- Carries the shaft of a rack-and-pinion drive on a stone engraving machine. The datum is the inner face of a 10 mm mounting plate, on the shaft's axis; plus is toward the plate's outer face.
- The plate has a 44 mm bore.
- The 15 mm shaft runs in two sealed 6002 bearings, 32 outside and 9 wide.
- The helical pinion's middle is at -47, and its near face at -36. A belt pulley begins at +12.
- An oil nozzle beside the housing leaves a radius of 38 mm free.
- Peak pinion load: 1400 N along the rack, 540 N away from it, 500 N along the shaft either way.
- 480 a year; the shaft warms in use.

The pinion overhangs, so I push one bearing as near to it as I can and spread the two. Their middles are at -25.5 and +5.5, 31 apart. The near one sees about 1400 x (31 + 21.5) / 31 = 2.4 kN along the rack at peak, and some 2.6 kN with the two smaller forces, just within a 6002's static rating of 2.85 kN.

That bearing also takes the helix's thrust. It is pressed into a 31.98 seat, between a shoulder and a circlip groove of 33.7. The far one sits in a 32.01 seat with 1 mm free behind it, so a warm shaft can grow. A 28 mm bore joins the seats and leaves shoulders 2 mm high.

Everything is round, so it is turned from 6061 bar. A 43.96 spigot centres it in the plate's bore and carries the far seat inside the plate's thickness. The 66 mm flange, 8 thick, takes four M5 screws on a 55 circle and stays clear of the nozzle.

The part in CadQuery (millimetres):

```python
"""Bearing housing. Seats for two 6002 bearings, one located and one floating; its spigot centres it in the drive plate."""

import cadquery as cq

CLEAR = {3: 3.4, 4: 4.5, 5: 5.5, 6: 6.6, 8: 9, 12: 13.5}
DRIVE_T = 10
HOUSING_D, HOUSING_L, HOUSING_FLANGE, HOUSING_FLANGE_T, HOUSING_PCD, HOUSING_BORE = 44, 34, 66, 8, 55, 28
LOCATED_Z, FLOAT, FLOAT_PLAY = 4 - HOUSING_L, 1, 0.01  # the pinion's bearing lies between shoulder and circlip; the pulley's floats in an H7 seat
BORE_CLIP = (33.7, 1.2, 3.2, 5.4, 6.6, 2.5)  # DIN 472, 32: groove, thickness, ring, lugs, gap, plier holes
SPIGOT_PLAY = 0.04
SEAT_PRESS = 0.02
B6002 = (15, 20.4, 21, 32, 9)

r, spigot, flange, bore, wide, c = HOUSING_D / 2, (HOUSING_D - SPIGOT_PLAY) / 2, HOUSING_FLANGE / 2, HOUSING_BORE / 2, B6002[4], 0.5
seat, loose, floor = (B6002[3] - SEAT_PRESS) / 2, (B6002[3] + FLOAT_PLAY) / 2, DRIVE_T - wide - FLOAT

housing = (
    cq.Workplane("XZ")
    .polyline([
        (seat + c, -HOUSING_L), (r - c, -HOUSING_L), (r, c - HOUSING_L), (r, -HOUSING_FLANGE_T),
        (flange, -HOUSING_FLANGE_T), (flange, 0), (spigot, 0), (spigot, DRIVE_T - c), (spigot - c, DRIVE_T),
        (loose + c, DRIVE_T), (loose, DRIVE_T - c), (loose, floor), (bore, floor),
        (bore, LOCATED_Z + wide), (seat, LOCATED_Z + wide), (seat, c - HOUSING_L),
    ])
    .close()
    .revolve(360, (0, 0), (0, 1))
)

groove = cq.Workplane("XY", origin=(0, 0, LOCATED_Z)).circle(BORE_CLIP[0] / 2).extrude(-(BORE_CLIP[1] + 0.1))
screws = (
    cq.Workplane("XY")
    .polarArray(HOUSING_PCD / 2, 45, 360, 4)
    .circle(CLEAR[5] / 2)
    .extrude(-HOUSING_FLANGE_T)
)

result = housing.cut(groove).cut(screws)
```
